- Stiffens the thin, domed ABS lid of a drone's battery bay, so that the lid's long edges stay down on a foam gasket.
- The lid is held only at its ends, about 360 mm apart. Gasket and airflow push it up with some 25 N, shared by two ribs.
- Place: upright, centred 40 mm from the lid's centreline and bonded to its underside. Heights there, over the fuselage's datum: 63 at y -200, 75 at -100, 76 at 0, 72 at 75 (y aft).
- Room: the frame's ledge lies at x 48 along the sides and at y 81 behind. In front it closes in to x 42 at y -220. The lid slides 7.5 mm forward as it opens.
- At least 25 mm is free below the lid.
- 600 a year.

Depth gives stiffness for little mass, so the rib is a strip standing on edge: 2 mm ABS sheet, 13 mm deep, cut by router. A laser would melt the edge and give off poisonous fumes, hydrogen cyanide among them. ABS bonds to the ABS lid with the same adhesive and expands with it.

With 12.5 N spread over 360 mm the moment is 12.5 x 360 / 8 = 560 N mm. On the rib alone that gives 560 / 56 = 10 MPa, well within ABS, and the bonded lid helps. How far the edges still lift is to be tested.

The upper edge follows the dome, less half a glue line. It is taken at the rib's outboard face, where the dome is lower, so the strip doesn't foul the lid. But the edge is cut square, and the dome falls about 0.9 mm across the strip's thickness: the strip touches along its outboard corner only, can rock on it, and leaves a gap of about 1 mm at its inboard face. It must be held upright in a jig while it is bonded, with a gap-filling adhesive that fills this wedge, not a thin cement. The rib runs from y -212 to 74. Slid 7.5 mm forward, its front end still passes the ledge by about 1 mm. Both ends taper over 24 mm, so that the stiffness fades out instead of stopping at a hard corner.

CAD program (build123d, mm):

```python
"""Hatch rib. Two are bonded under the battery hatch, and keep it down on its gasket.

Drawn lying flat: x here is the brief's y (aft), y is the height over the fuselage's datum, z the thickness.
"""

import math
from build123d import *

BOND = 0.15  # glue line
POD_WALL, POD_DRAFT = 1.35, 0.026
NOSE_Y, TAIL_END_Y = -362, 834
POD_ROWS = [  # y, half width, top, bottom, fullness
    (-365, 7, 7, 7, 2), (NOSE_Y, 11, 11, 11, 2), (-345, 28, 23, 25, 2.1), (-315, 47, 38, 43, 2.25), (-270, 64, 55, 60, 2.4),
    (-200, 77, 72, 79, 2.4), (-100, 83, 84, 94, 2.4), (0, 82, 85, 98, 2.4), (120, 77, 78, 95, 2.4), (240, 67, 67, 84, 2.4),
    (380, 54, 52, 65, 2.3), (520, 43, 39, 49, 2.2), (650, 32, 29, 35, 2.1), (TAIL_END_Y, 20, 20, 20, 2), (838, 19.8, 19.8, 19.8, 2)]
HATCH_RIB_X, HATCH_RIB_YS, HATCH_RIB = 40, (-212, 74), (2, 13)


def curve(points):
    return Edge.make_spline([Vector(p) for p in points], parameters=list(range(len(points))))


def closed(*runs):
    """A wire through runs of points: a spline along each run, straight lines between them."""
    edges = []
    for run, after in zip(runs, (*runs[1:], runs[0])):
        if len(run) > 1:
            edges.append(curve(run))
        if (Vector(run[-1]) - Vector(after[0])).length > 1e-6:
            edges.append(Edge.make_line(run[-1], after[0]))
    return Wire(edges)


def between(rows, x):
    """The row at x, on smooth curves through the given rows."""
    k = min(max(sum(r[0] <= x for r in rows) - 1, 0), len(rows) - 2)
    h = rows[k + 1][0] - rows[k][0]
    t = (x - rows[k][0]) / h

    def slope(i, c):
        a, b = rows[max(i - 1, 0)], rows[min(i + 1, len(rows) - 1)]
        if i in (0, len(rows) - 1):
            return (b[c] - a[c]) / (b[0] - a[0])
        before, after = rows[i][0] - a[0], b[0] - rows[i][0]
        return ((rows[i][c] - a[c]) / before * after + (b[c] - rows[i][c]) / after * before) / (before + after)

    return [(1 + 2 * t) * (1 - t) ** 2 * rows[k][c] + t * (1 - t) ** 2 * h * slope(k, c) + t * t * (3 - 2 * t) * rows[k + 1][c] + t * t * (t - 1) * h * slope(k + 1, c) for c in range(1, len(rows[0]))]


def inside(rows, x, wall):
    """Half width, top, bottom and fullness of a body at x, a wall's thickness under its skin."""
    row, ahead = between(rows, x), between(rows, x + 0.1)
    return [v - wall * math.hypot(1, (a - v) * 10) for v, a in zip(row[:3], ahead)] + [row[3]]


def pod_x(y, z, wall=0.0):
    half, top, bottom, n = inside(POD_ROWS, y, wall)
    return (half - POD_DRAFT * abs(z)) * max(1 - (abs(z) / (top if z > 0 else bottom)) ** n, 0) ** (1 / n)


def pod_z(x, y, side=1, wall=0.0):
    low, high = 0, 110
    for _ in range(24):
        z = (low + high) / 2
        low, high = (z, high) if pod_x(y, side * z, wall) > abs(x) else (low, z)
    return side * low


(y0, y1), (thick, deep) = HATCH_RIB_YS, HATCH_RIB
edge = [(y, pod_z(HATCH_RIB_X + thick / 2, y, 1, POD_WALL + BOND / 2)) for y in (y0 + (y1 - y0) * k / 12 for k in range(13))]
with BuildPart() as rib:
    with BuildSketch():
        add(Face(closed(edge, [(y, z - deep) for y, z in edge[-2:0:-1]])))
    extrude(amount=thick)

result = rib.part
```
